- Bottom rim of the sheet cabinet on a camera robot's pedestal. Through it the cabinet passes the arm's twist, up to 204 N m about the vertical, into the frame.
- Datum: the pedestal's vertical axis, and height above the floor.
- Above, at 214 mm: the cabinet's wall, aluminium sheet of 1.5 mm, 344 mm square outside with 25 mm corners, to be welded on.
- Below, at 206 mm: the plinth's flat top, a 2 mm sheet that lies on the frame's waist plate of 2.5 mm. Eight M5 screws come up through both at (±159, ±50) and (±50, ±159) mm.
- Four legs, 25 mm square, pass through on the diagonals. Their outer faces lie 198 mm from the axis, and weld beads of 3.5 mm surround them; the welded frame may be 1.5 mm out.
- The cabinet is lowered over the finished frame, and is seen from all sides.
- 300 a year.

The twist spreads over eight screws, 167 mm from the axis: 204 / (8 × 0.167) = 153 N each. That is little, but a 1.5 mm sheet can't hold a thread. A flat ring of 8 mm 5052 can, fills the height between plinth and wall, and welds to the wall in the same alloy. It is laser cut, then tapped right through for M5.

Outside it follows the wall, 344 mm square with 25 mm corners. The opening is 300 mm square, which leaves a rim of 22 mm with the screws 9 mm from its inner edge.

The legs would come too near the opening's rounded corners. So each corner has a relief 35 mm wide that reaches 203 mm from the axis: 5 mm of room, for the 3.5 mm weld bead and 1.5 mm of error in the frame.

The lower outer edge is rounded to 6 mm, so the cabinet ends in a soft line above the plinth.

The part in CadQuery (millimetres):

```python
"""Cabinet base. The cabinet's rim, rounded under; it is tapped for the screws that come up through the waist plate. z = 0 is its underside, 206 mm above the floor."""

import math
import cadquery as cq

MOUNT_Z = 790  # floor to the arm's mounting face
DECK_Z = 80
SKIN_T = 1.5
PLINTH_Z = 206
PLINTH_TOP_T = 2
BASE_RING_T, BASE_RING_R, OPENING = 8, 6, 300
CABINET_W, CABINET_TOP_W, CABINET_Z, CABINET_R = 344, 235, PLINTH_Z + BASE_RING_T, 25
SKIN_GAP = 1.5  # under the plinth, which hangs from the waist plate: it takes up the welded frame's scatter
CHASSIS_T = 4
TOP_T = 12
LEG = 25
LEG_FOOT = 205
LEG_HEAD = 93
WELD_BEAD = 3.5
WAIST_SCREWS = [(159, -50), (159, 50)]
FLOOR_Z, FRAME_Z = DECK_Z + CHASSIS_T, MOUNT_Z - SKIN_T - TOP_T
LEG_LEAN = math.degrees(math.atan2(LEG_FOOT - LEG_HEAD, FRAME_Z - FLOOR_Z))


def on_sides(spots):
    return [p for x, y in spots for p in [(x, y), (-y, x), (-x, -y), (y, -x)]]


def leg_reach(z):
    """From the pedestal's middle to a leg's outer face."""
    return LEG_FOOT - (z - FLOOR_Z) * math.tan(math.radians(LEG_LEAN)) + LEG / 2 / math.cos(math.radians(LEG_LEAN))


def frame_opening(width, depth):
    """Where plinth and cabinet pass over the frame. Its corners are relieved round the legs, for the weld beads on the waist plate and the frame's scatter"""
    room = WELD_BEAD + SKIN_GAP
    reliefs = (
        cq.Workplane("XY")
        .polarArray(leg_reach(PLINTH_Z - PLINTH_TOP_T) + room - LEG, 45, 360, 4)
        .rect(2 * LEG, LEG + 2 * room)
        .extrude(depth)
        .edges("|Z")
        .fillet(WELD_BEAD)
    )
    return cq.Workplane("XY").rect(width, width).extrude(depth).edges("|Z").fillet(LEG - 2).union(reliefs)


def corner_radius():
    """The cabinet's outside corners at its foot, taken as round."""
    slope = (CABINET_W - CABINET_TOP_W) / 2 / (MOUNT_Z - SKIN_T - 0.25 - CABINET_Z)
    lean, tilt = math.atan(slope), math.atan(slope * math.sqrt(2))
    radius = (CABINET_R - SKIN_T) * (math.sqrt(2) / math.cos(lean) - 1 / math.cos(tilt)) / (math.sqrt(2) - 1)
    return radius + SKIN_T


rim = (
    cq.Workplane("XY")
    .rect(CABINET_W, CABINET_W)
    .extrude(BASE_RING_T)
    .edges("|Z")
    .fillet(corner_radius())
    .faces("<Z")
    .edges()
    .fillet(BASE_RING_R)
    .cut(frame_opening(OPENING, BASE_RING_T))
)

result = (
    rim.faces(">Z")
    .workplane(origin=(0, 0, 0))
    .pushPoints(on_sides(WAIST_SCREWS))
    .hole(5)
)
```
